Under the yaw motor of a drone's gimbal is an aluminium cup that opens downward. Screws and thin leads lie inside. After wiring, something has to close it.

- The cup is 35 mm across outside and 33 mm inside.
- A window for leads begins 2.5 mm in from the mouth and has to stay clear.
- The camera swings past 18 mm below the mouth.
- It has to keep out rain (IP53), yet come off for service without harm to the cup.
- It carries no load but its own weight, and hangs on a moving link, so it should be light.
- Yearly need: 120.

With no load to carry, the lightest thing that prints well will do: a PA12 disc 0.8 mm thick, flush with the cup at 35 mm. It takes up little of the 18 mm to the camera.

A ring on its inner face centres it. The ring is 32.6 mm across, which leaves 0.2 mm all round in the 33 mm bore for elastic sealant. It is 1.5 mm high, so it ends 1 mm short of the lead window, and its wall is 0.8 mm like the disc.

Small 0.3 mm chamfers help the ring into the bore and take the sharp edge off the outside. There are no screws. The sealant alone holds so light a piece, and a blade can get in at the joint round the rim.

The part in OpenSCAD (millimetres):

```openscad
// Cup cap.

$fn = 180;

BOND = 0.4;  // on the diameter of a bonded printed seat
CUP_WALL = 1;
CUP_CAP_T = 0.8;
CUP_CAP_SPIGOT = 1.5;
YAW_CUP_D = 35;
d = YAW_CUP_D;
CHAMFER = 0.3;

spigot = (d - BOND) / 2 - CUP_WALL;

module cap() {
    rotate_extrude()
        polygon([
            [0, -CUP_CAP_T],
            [d / 2 - CHAMFER, -CUP_CAP_T],
            [d / 2, -CUP_CAP_T + CHAMFER],
            [d / 2, 0],
            [spigot, 0],
            [spigot, CUP_CAP_SPIGOT - CHAMFER],
            [spigot - CHAMFER, CUP_CAP_SPIGOT],
            [spigot - CUP_CAP_T, CUP_CAP_SPIGOT],
            [spigot - CUP_CAP_T, 0],
            [0, 0]
        ]);
}

cap();
```
